Opposite its servo's shaft, each joint of a small robot needs a plain pivot. Everything is measured outward from the servo housing's outer floor face.

- Floor: 1.4 mm of plastic with a 3.3 mm hole. Behind it lies a square M3 nut, 1.8 mm thick, held against turning. The servo begins 3.6 mm inside the face.
- Moving arm: plastic, from 3.4 to 7 mm outside the face, but only to 6.2 mm round its 5.7 mm hole, in a dish 9.5 mm across. It is already in place when the pivot goes in from outside.
- An M3 lock nut, 4 mm high, secures the outer end. Tightening it must not clamp the arm.
- Load: 4 N across the arm, turning slowly back and forth through up to 160°.
- Fitted with a screwdriver and a small spanner.
- 20,000 a year; dry rooms.

The arm needs a smooth bearing and both nuts need M3, so the pivot is a thick journal between two threads. The journal is 5.5 mm across, small enough to pass the arm's hole from outside. It is 6.5 mm long, 0.3 mm more than the bottom of the arm's dish needs. The lock nut therefore tightens against steel and leaves the arm free.

The inner shoulder stops on the floor. Its thread reaches 3.1 mm in, which fills most of the square nut and ends 0.5 mm short of the servo. The outer thread ends 5 mm from its shoulder, two pitches beyond the lock nut, with a 0.5 mm screwdriver slot in its end.

At the 2.4 mm neck behind the inner shoulder, 4 N × 4.8 mm gives about 14 MPa, little for steel. At 20,000 a year I cold-head it from wire, with both shanks extruded and the journal upset between them. The threads are rolled and the stud is zinc-plated.

The model, in FreeCAD:

```python
"""Pivot stud. Pivot on which the arm turns. One shoulder stops on the housing's floor, and the lock nut seats on the other, clear of the arm. The floor's outer face is z = 0, and outward is -z."""

import FreeCAD as App
import Part
from FreeCAD import Vector

ARM_T = 3.6
ARM_GAP = 3.4  # housing's floor to the moving arm
PIVOT_DISH = 0.8
PIVOT_HOLE = 5.7
PLAY = 0.3
JOURNAL_D, JOURNAL_L, JOURNAL_EDGE = PIVOT_HOLE - 0.2, ARM_GAP + ARM_T - PIVOT_DISH + PLAY, 0.2
STUD_THREAD = 3
STUD_IN = 3.1
STUD_OUT = 5
RELIEF_D, RELIEF_L, STUD_SLOT_W, STUD_SLOT_DEPTH = 2.4, 0.6, 0.5, 0.8

# the inner thread has a locking patch, which is left out
stud = Part.makeCylinder(JOURNAL_D / 2, JOURNAL_L, Vector(0, 0, -JOURNAL_L))
stud = stud.makeChamfer(JOURNAL_EDGE, [e for e in stud.Edges if isinstance(e.Curve, Part.Circle)])
for shoulder, outward, length in (
    (Vector(0, 0, 0), Vector(0, 0, 1), STUD_IN),
    (Vector(0, 0, -JOURNAL_L), Vector(0, 0, -1), STUD_OUT),
):
    relief = Part.makeCylinder(RELIEF_D / 2, RELIEF_L, shoulder, outward)
    thread = Part.makeCylinder(STUD_THREAD / 2, length - RELIEF_L, shoulder + outward * RELIEF_L, outward)
    stud = stud.fuse(relief).fuse(thread)

slot = Part.makeBox(
    2 * STUD_THREAD, STUD_SLOT_W, STUD_SLOT_DEPTH,
    Vector(-STUD_THREAD, -STUD_SLOT_W / 2, -JOURNAL_L - STUD_OUT),
)
stud = stud.cut(slot).removeSplitter()

result = stud
Part.show(result)
```
